The lower edge of an upright filler panel must seal against the roof of a server rack, at 30 Pa and 15 to 45 °C. The panel offers a straight, powder-coated steel edge, 1.5 mm thick and 599.5 mm long, which can be gripped for 11.5 mm before a bend begins. The rack's roof runs parallel to the faces of that edge, about 13 mm to one side of its centreline, and steps by up to 1.5 mm along the length. Screw heads begin 7 mm from the centreline on the other side. Panels repeat every 600 mm and their seals should meet. Only magnets hold the panel in place, so the seal may push back with no more than 20 N over its length. 3,000 are needed a year.

Since the rack lies beside the steel edge and not in front of it, I put a hollow bulb on the side of a push-on trim. Both are one extrusion in soft closed-cell EPDM sponge; 1.8 km a year is enough to justify the die.

The bulb is 14 mm across with a 1.2 mm wall, and reaches 17.35 mm from the edge's centreline. A roof at 13 mm flattens it by 4.35 mm, about a third, so a 1.5 mm step still leaves it pressed everywhere. I estimate the push at 15 N at most, to be tested.

The trim is 7.5 mm wide, which clears the screw heads, and grips 10 mm deep, short of the bend. Two pairs of lips stand 0.5 mm apart, so a 1.5 mm edge presses each back by 0.5 mm. Sponge alone grips weakly, so adhesive goes in too, and the grooves between the lips hold it. The piece is cut to 600 mm, to meet the next one.

The part in FreeCAD (millimetres):

```python
"""Gasket. Runs along y; the flange's edge seats on the origin, and the bulb on +x seals on the rack."""

import FreeCAD as App
import Part
from FreeCAD import Vector

SHEET = 1.5  # the filler's steel edge
RACK_PITCH = 600
GASKET_L = RACK_PITCH  # meets the next filler's
BULB_D = 14
BULB_WALL = 1.2  # the bulb gives 4 under 15 N at most, half of which is the filler's weight
TRIM_W, TRIM_WALL, TRIM_R = 7.5, 2, 0.8
TRIM_DEPTH, TRIM_BACK = 10, 2
NECK_W = 7  # where the bulb joins the trim
GRIP_LIP, GRIP_PITCH, GRIP_BITE = 1.5, 4, 0.5  # lips that pinch the flange; the grooves between them hold the adhesive

throat = TRIM_W - 2 * TRIM_WALL
bulb = ((TRIM_W + BULB_D) / 2 - BULB_WALL / 3, TRIM_BACK - BULB_D / 2)


def bar(x, z, width, height):
    """Full-length bar, centred on x and z."""
    return Part.makeBox(width, GASKET_L, height, Vector(x - width / 2, -GASKET_L / 2, z - height / 2))


def round_long_edges(shape, radius):
    edges = [e for e in shape.Edges if abs(e.tangentAt(e.FirstParameter).y) > 0.99]
    return shape.makeFillet(radius, edges)


def rod(radius):
    """Full-length cylinder on the bulb's axis."""
    return Part.makeCylinder(radius, GASKET_L, Vector(bulb[0], GASKET_L / 2, bulb[1]), Vector(0, -1, 0))


trim = round_long_edges(bar(0, (TRIM_BACK - TRIM_DEPTH) / 2, TRIM_W, TRIM_DEPTH + TRIM_BACK), TRIM_R)
neck = bar(bulb[0] / 2, bulb[1], bulb[0], NECK_W)
tube = rod(BULB_D / 2)
bore = rod(BULB_D / 2 - BULB_WALL)
channel = bar(0, -TRIM_DEPTH / 2, throat, TRIM_DEPTH)
grips = [
    round_long_edges(bar(x, z, throat - SHEET + 2 * GRIP_BITE, GRIP_LIP), GRIP_LIP / 5)
    for x in (-throat / 2, throat / 2)
    for z in (-(TRIM_DEPTH + GRIP_PITCH) / 2, -(TRIM_DEPTH - GRIP_PITCH) / 2)
]

result = trim.fuse(neck).fuse(tube).cut(bore).cut(channel).multiFuse(grips).removeSplitter()
Part.show(result)
```
